This frame carries a pool robot's left track and brushes on its tub.

Datum: front axle, frame's outer face; x outward, y rearward, z up; mm.
- Front wheel's bush: bore 24.15, 30 long, two notches 5.2 wide from radius 15.3. A disc with pins at ±6.8 and one screw retain it at x = 30.5.
- Brush bushes, 22.5 x 20, at (y, z) = (-22.9, -32), (344, -32); flanges at x = -20.5.
- Motor snout, 27 across, at (36.7, 17.1), ending at x = -3.4; its 22 mm seals must stay in.
- Screws 4.2: tub bosses at x = -17, (77, -15), (180, -2), (253, -30); trim at x = -3, nose (-45.8, 4), (-21.6, 40.6), side panel (87, 35), (213, 10). The panel's gate leaves a scar on its mating face at (220, 12), which must not bear on the frame.
- Cover, along the line of axles: posts 9.2 at 92 ±12, 292 ±9; windowed clips 21 x 3.2 at 92 ±30, 292 ±23.5.
- Track starts at x = 2; tread radii 70 and 38.
- 200 N across the front axle at x = 16.5. Pool water.
- 10,000 a year.

So many neighbours on one plate call for a single moulding, which fixes all axes to each other. PP-GF30 is stiff and takes up hardly any water.

The plate is 3 mm thick, and its edge stays 7.5 mm inside the tread's outline. Ribs 2.2 mm thick and a rim on the inner side stiffen it.

The front wheel's stub is 24 mm across and cored to 18. At its root 200 N x 16.5 mm / 928 mm³ gives 3.6 MPa. Two keys beside it stop the bush from turning, and holes in its end take the disc's pins.

Two housings reach in to the brush bushes' flanges. Their bores taper by 0.5°, so that the bushes press in.

A shallow cap takes the motor snout. Its floor has a hole of only 18 mm, which keeps the 22 mm seals in.

The tub's screws lie in wells down to the bosses. For the cover there are four raised sockets, and four slots with a moulded tooth each, which catches in a clip's window.

The model, in build123d:

```python
"""Left side frame. The brief's datum lies at (179, -165, 70) here; the axes point the same ways."""

import math
from build123d import *

WALL = 2.5
STOUT = 3
SEAM = 0.4
DRAFT, LEAST_DRAFT, FIT_DRAFT = 0.7, 0.55, 0.5  # degrees
BOSS, PILOT, CLEAR = 8.6, 3.4, 4.6  # for 4.2 tapping screws
LEAD_IN = 0.8
FRONT_Y, FRONT_R, REAR_Y, REAR_R = -165, 70, 179, 38
SPAN = math.hypot(REAR_Y - FRONT_Y, FRONT_R - REAR_R)
SLANT = math.degrees(math.asin((FRONT_R - REAR_R) / SPAN))
FRAME_X = 176
WHEEL_X = 180
FRAME_FACE = FRAME_X + STOUT
MODULE = 2.25
RING_TEETH = 48
DRIVE_TEETH = 12
BRUSH_TEETH = 13
DRIVE_ANGLE = 25  # about the front axle, from +y toward +z
BRUSH_ANGLE = 180 + math.degrees(math.asin((FRONT_R - REAR_R) / (MODULE * (RING_TEETH - BRUSH_TEETH) / 2)))  # both brushes' axes are level
STUB_D = 24
AXLE_L = 29.5
DISC_PIN_R = 6.8
HOUSING_X = FRAME_X - 17.5
COVER_HOLDS = ((92, 12, 30), (292, 9, 23.5))  # beside each wheel: its place along the line of axles, and that of two posts and two clips across it
COVER_POSTS = [(u, s * v) for u, v, w in COVER_HOLDS for s in (1, -1)]
CLIP_T = 3.2
CLIP_W = 21
CLIP_GRIP = 1.8
TOOTH_CREST = 1.8
FRAME_RIBS, FRAME_RIB_V = (16, 56, 107, 150, 205, 274), 16
FRAME_SCREWS = [(-88, 55), (15, 68), (88, 40)]  # y, z
PANEL_SCREWS = [(-78, 105), (48, 80)]  # y, z
WELL_X = 162
PANEL_GATE = (55, 82)
RELIEF_D = 7
RELIEF = 0.6


def about_axle(radius, angle):
    return FRONT_Y + radius * math.cos(math.radians(angle)), FRONT_R + radius * math.sin(math.radians(angle))


DRIVE, BRUSH = (about_axle(MODULE * (RING_TEETH - teeth) / 2, angle) for teeth, angle in ((DRIVE_TEETH, DRIVE_ANGLE), (BRUSH_TEETH, BRUSH_ANGLE)))
REAR = (REAR_Y, REAR_R)
NOSE_SCREWS = [about_axle(46, a) for a in (175, 118)]
JOURNAL_D = 18
SEAL_D = 22
SNOUT_D = 27
X = Vector(1, 0, 0)
Z = Vector(0, 0, 1)
SUB = Mode.SUBTRACT


def tan(degrees):
    return math.tan(math.radians(degrees))


def polar(radius, degrees, z=0.0, about=(0, 0)):
    return Vector(about[0] + radius * math.cos(math.radians(degrees)), about[1] + radius * math.sin(math.radians(degrees)), z)


def peg(at, way, length, d, draft=DRAFT):
    """A boss or core pin, d across where it starts, that narrows along its way."""
    plane = Plane(Vector(at), z_dir=way)
    return Solid.make_cone(d / 2, d / 2 - length * tan(draft), length, plane) if draft else Solid.make_cylinder(d / 2, length, plane)


def pilot(at, way, depth, d=PILOT):
    """The cored hole of a tapping screw."""
    return peg(at, way, depth, d + 0.1, LEAST_DRAFT)


def wide(d, length, draft=DRAFT):
    """The size at the root of what is d across at its tip."""
    return d + 2 * length * tan(draft)


def turned(profile, plane=Plane.XY):
    """A profile of (radius, height), revolved about the plane's normal."""
    return plane * Solid.revolve(Face(Wire.make_polygon([(r, 0, z) for r, z in profile])), 360, Axis.Z)


def spigot(at, way, length, d, draft=DRAFT):
    """A peg whose tip is chamfered."""
    r = d / 2 - (length - LEAD_IN) * tan(draft)
    return turned([(0, 0), (d / 2, 0), (r, length - LEAD_IN), (r - LEAD_IN, length), (0, length)], Plane(Vector(at), z_dir=way))


def mouth(at, way, d, size=LEAD_IN):
    """The chamfer at the mouth of a bore."""
    return peg(at, way, size + 0.3, d + 2 * size, 45)


def ruled(*wires):
    return Solid.make_loft(wires, ruled=True)


def shrunk(points, by):
    """A polygon with its sides moved inward."""
    points = [Vector(*p) for p in points]
    turn = math.copysign(1, sum(a.cross(b).Z for a, b in zip(points, points[1:] + points[:1])))
    normals = [Z.cross(b - a).normalized() * turn for a, b in zip(points, points[1:] + points[:1])]
    return [p + (m + n) * (by / (1 + m.dot(n))) for p, m, n in zip(points, normals[-1:] + normals, normals)]


def slab(points, z0, z1, draft=DRAFT, plane=Plane.XY):
    """A polygon drawn from z0 to z1 of the plane, narrowing on its way."""
    ends = ((0, z0), (abs(z1 - z0) * tan(draft), z1))
    return plane * ruled(*(Wire.make_polygon([p + Z * z for p in shrunk(points, by)]) for by, z in ends))


def rib(x0, x1, y0, y1, z0, z1, draft=DRAFT, plane=Plane.XY):
    return slab([(x0, y0), (x1, y0), (x1, y1), (x0, y1)], z0, z1, draft, plane)


def across(points, x0, x1, draft=0):
    """A side view of (y, z), drawn across the robot."""
    return slab(points, x0, x1, draft, Plane.YZ)


def joined(arcs):
    return Wire([e for a, b in zip(arcs, arcs[1:] + arcs[:1]) for e in (Edge.make_three_point_arc(*a), Edge.make_line(a[2], b[0]))])


def side(s, x, at, turn=0.0):
    """The place of a piece whose axis points outward on side s; its own x points rearward, raised by turn."""
    return Location(Plane((s * x, *at), x_dir=(0, *tuple(polar(1, turn))[:2]), z_dir=(s, 0, 0)))


def on_track(x):
    return Plane(side(1, x, (FRONT_Y, FRONT_R), -SLANT))


def loop(off, z=0.0, short=0.0):
    """The outline round both wheels, off from the tread's tips, with the front axle as origin."""
    a, front, rear = 90 - SLANT, FRONT_R + off, REAR_R + off
    return joined([[polar(front, b, z, (short, 0)) for b in (a, 180, -a)], [polar(rear, b, z, (SPAN - short, 0)) for b in (-a, 0, a)]])


CLIPS = [Location((u, s * w, 0), -90 * s) for u, v, w in COVER_HOLDS for s in (1, -1)]  # each gives way toward its own x

axle, face = (FRONT_Y, FRONT_R), on_track(FRAME_FACE)
with BuildPart() as frame:
    add(on_track(FRAME_X) * ruled(loop(-7.5), loop(-7.5, STOUT)))
    # A rim toward the tub, wherever nose and panel leave the gap open
    rim = on_track(FRAME_X) * (ruled(loop(-8, 1), loop(-8.3, -19)) - ruled(loop(-10.7, 2), loop(-10.4, -20)))
    add(rim & across([(-240, -5), (-240, 32), (-190, 32), (70, 40), (112, 110), (240, 110), (240, -5)], 180, 150, DRAFT))
    # Stub axle with the bush's keys, brush housings, a cap that holds the snout and its seals, ribs, wells for screws
    add(spigot((FRAME_FACE - 1, *axle), X, AXLE_L + 2, STUB_D, FIT_DRAFT))
    add([rib(s * 15.5, s * 18.5, -2.4, 2.4, -1, 2.4, 0, face) for s in (1, -1)])
    add([peg((FRAME_X + 1, *at), -X, 18.5, wide(JOURNAL_D + 9.4, 18)) for at in (BRUSH, REAR)])
    add(peg((FRAME_X + 1, *DRIVE), -X, 8, SNOUT_D + 6))
    add([rib(u, SPAN + 23, v - 1.1, v + 1.1, 1, -13, plane=on_track(FRAME_X)) for u, v in ((FRAME_RIBS[1], FRAME_RIB_V), (-FRAME_RIB_V, -FRAME_RIB_V))])
    add([rib(u - 1.1, u + 1.1, u * tan(SLANT) + 9 - FRONT_R, FRAME_RIB_V, 1, -12.5, plane=on_track(FRAME_X)) for u in FRAME_RIBS])
    add([peg((FRAME_X + 1, y, z), -X, FRAME_X + 1 - WELL_X, 15.5, 2) for y, z in FRAME_SCREWS])
    add([face * peg((u, v, -1), Z, 11, 15) for u, v in COVER_POSTS])
    add(peg((FRAME_X, *axle), X, AXLE_L + 1, STUB_D - 6, FIT_DRAFT), mode=SUB)
    add(peg((WHEEL_X + AXLE_L - 2, *axle), -X, 12, wide(BOSS, 12)))
    add(pilot((WHEEL_X + AXLE_L, *axle), -X, 15), mode=SUB)
    add([on_track(WHEEL_X + AXLE_L) * peg((s * DISC_PIN_R, 0, 0), -Z, 4, 3, 0) for s in (1, -1)], mode=SUB)
    add([peg((HOUSING_X, *at), X, 21, JOURNAL_D + 4.4, FIT_DRAFT) for at in (BRUSH, REAR)], mode=SUB)
    add([peg((FRAME_X - 7, *DRIVE), X, 7, SNOUT_D + 0.5), peg((FRAME_X, *DRIVE), X, STOUT, SEAL_D - 4, 0)], mode=SUB)
    add([mouth((FRAME_X - 7, *DRIVE), X, SNOUT_D + 0.5, 1.2), *(mouth((HOUSING_X, *at), X, JOURNAL_D + 4.4) for at in (BRUSH, REAR))], mode=SUB)
    add([peg((FRAME_FACE, y, z), -X, FRAME_FACE - WELL_X - WALL, 10.5, 2) for y, z in FRAME_SCREWS], mode=SUB)
    add([peg((FRAME_FACE + 1, y, z), -X, 20, CLEAR, 0) for y, z in FRAME_SCREWS + NOSE_SCREWS + PANEL_SCREWS], mode=SUB)
    add([face * cut for u, v in COVER_POSTS for cut in (peg((u, v, 10), -Z, 10, 9.8), mouth((u, v, 10), -Z, 9.8))], mode=SUB)
    add(peg((FRAME_X, *PANEL_GATE), X, RELIEF, RELIEF_D, 20), mode=SUB)
    # Slots for the cover's clips; each tooth leads in at 29 degrees and lets go at 61, and an end of the cover comes off at about 25 N
    root = -CLIP_T / 2
    tooth = [(root - 2, -STOUT), (root - 2, 0), (root - 1.6, 2.2), (root, 2.2), (root + CLIP_GRIP + SEAM, -TOOTH_CREST), (root, -STOUT)]
    for clip in CLIPS:
        add(face * (clip * rib(root, CLIP_T + SEAM, -CLIP_W / 2 - 0.1, CLIP_W / 2 + 0.1, 1, -STOUT, 0)), mode=SUB)
        add(face * (clip * slab(tooth, -4, 4, 0, Plane.XZ)))

result = frame.part
```
